- Gives the fixed mark against which a rotary table's degree scale is read by eye.
- Sits on a flat, vertical aluminium face, 34 mm high. Datum: the middle of that face's top edge.
- Two mounting pads stand 1.5 mm proud of the face, from 20 mm either side of the datum outward. A flat bracket may be bolted across them.
- The table's rim starts 0.5 mm above the datum and is level with the face there. Its marks are 0.79 mm apart, one for each degree, and about 0.45 mm wide.
- The wall behind the face is only 3.5 mm thick, with a greased gear chamber inside.
- No load. Dry laboratory, wiped now and then.
- 300 a year.

The mark has to be finer than the scale and stay behind the pads. A small plate of 5052 aluminium, cut and engraved by laser and then anodised, does both.

It is 0.91 mm thick, so it lies 0.59 mm behind a bracket bolted across the pads. At 15 × 8 mm it is easy to handle and to set straight by its upper edge.

The line is 0.15 mm wide, which is 0.15 / 0.79 = 0.19° on the scale. It runs 4 mm down from the upper edge, so in height only the table's 0.5 mm gap parts it from the marks. The plate's front also stands 0.91 mm in front of the rim, so the scale has to be read square on: seen from 10° to one side, the reading shifts by 0.91 × tan 10° = 0.16 mm, or 0.2°. It is 0.3 mm deep, so wiping doesn't wear it away, and 0.61 mm of metal remains beneath.

The plate has no screw holes. It is glued, which keeps the thin chamber wall whole.

The part in CadQuery (millimetres):

```python
"""Index plate. From the middle of its upper edge, on the glued face."""

import cadquery as cq

INDEX_PLATE = (15, 8, 0.91)
INDEX_W, INDEX_L, INDEX_DEPTH = 0.15, 4, 0.3  # the line that the scale is read by

width, height, t = INDEX_PLATE
plate = cq.Workplane("XY").rect(width, height).extrude(t).translate((0, -height / 2, 0))
index = (
    cq.Workplane("XY", origin=(0, -INDEX_L / 2, t - INDEX_DEPTH))
    .rect(INDEX_W, INDEX_L)
    .extrude(INDEX_DEPTH)
)

result = plate.cut(index)
```
